Inside a drone's instrument box, this part carries all the electronics, so that they can be wired on the bench and slid in together. In mm from the box's centre, it rests on eight posts for 2.9 mm screws at (±105, ±30) and (±105, ±165), between ribs 234 apart and end walls 366 apart; the floor below has openings for a range finder (50 x 30) at (0, -145), a methane detector (84 x 70) at (0, 135), whose snouts are 22 and 48 across, and a cable connector at (0, 56), whose leads rise from it. It also takes a computer (84 x 110), a supply (60 x 90), a modem (46 x 70), each unit with two M3 threads 6 from the ends of its long axis, and a bare circuit board (70 x 100) on four M3 spacers, 60 x 90 apart. Units and spare payload weigh 3.8 kg, landings reach 3 g, and ten are needed a year.

The load at 3 g is 3.8 x 9.81 x 3 = 112 N, or 14 N for each of eight posts if spread; on a 2 mm sheet, heavy loads belong near a post. Laminate is chosen because it insulates below the bare circuit board; a router cuts it without tooling.

It measures 228 x 350 mm, which leaves 3 mm beside the ribs and 8 mm at the ends for sliding it in.

The two units that look down are fixed by the floor's openings, one at each end. Their snouts pass through holes of 24 and 50 mm. A second 24 mm hole passes the connector's leads.

The other units fill the middle in two columns: computer and circuit board on one side, supply and modem on the other. Every unit is screwed from below through 3.4 mm holes, so none needs brackets, and the whole set is finished before it goes into the box.

The part in CadQuery (millimetres):

```python
"""Payload shelf."""

import cadquery as cq


def both_sides(*places):
    return [(side * x, y) for side in (1, -1) for x, y in places]


def all_corners(*places):
    return [(x, end * y) for x, y in both_sides(*places) for end in (1, -1)]


M3_CLEAR = 3.4
SHELF_SCREWS = all_corners((105, 30), (105, 165))
SHELF = (228, 350, 2)
COMPUTER, COMPUTER_AT = (84, 110, 40), (-58, -65)
SUPPLY, SUPPLY_AT = (60, 90, 25), (62, -70)
MODEM = (46, 70, 16)
MODEM_AT = (68, 40)
RANGER, RANGER_AT, RANGER_EYE = (50, 30, 30), (0, -145), 24
SNIFFER, SNIFFER_AT, SNIFFER_EYE = (84, 70, 110), (0, 135), 50
LOGGER_AT = (-62, 46)
LOGGER_HOLES = all_corners((30, 45))
UNIT_INSET = 6  # a bought unit's two tapped holes, from its ends
ARRAY_Y = 56
GLAND_AT = (0, ARRAY_Y)


def unit_screws(size, at=(0, 0)):
    """The two mounting holes of a bought unit, on its longer axis."""
    reach = max(size[:2]) / 2 - UNIT_INSET
    return [(at[0] + s * reach, at[1]) if size[0] > size[1] else (at[0], at[1] + s * reach) for s in (1, -1)]


SHELF_UNITS = [(COMPUTER, COMPUTER_AT), (SUPPLY, SUPPLY_AT), (MODEM, MODEM_AT), (RANGER, RANGER_AT), (SNIFFER, SNIFFER_AT)]
SHELF_UNIT_SCREWS = [p for size, at in SHELF_UNITS for p in unit_screws(size, at)]
LOGGER_POSTS = [(LOGGER_AT[0] + x, LOGGER_AT[1] + y) for x, y in LOGGER_HOLES]
SHELF_HOLES = [(M3_CLEAR, SHELF_SCREWS + SHELF_UNIT_SCREWS + LOGGER_POSTS), (RANGER_EYE, [RANGER_AT, GLAND_AT]), (SNIFFER_EYE, [SNIFFER_AT])]


shelf = cq.Workplane("XY").rect(*SHELF[:2]).extrude(SHELF[2]).edges("|Z").fillet(6)
for d, places in SHELF_HOLES:
    shelf = shelf.faces(">Z").workplane(origin=(0, 0, 0)).pushPoints(places).hole(d)

result = shelf
```
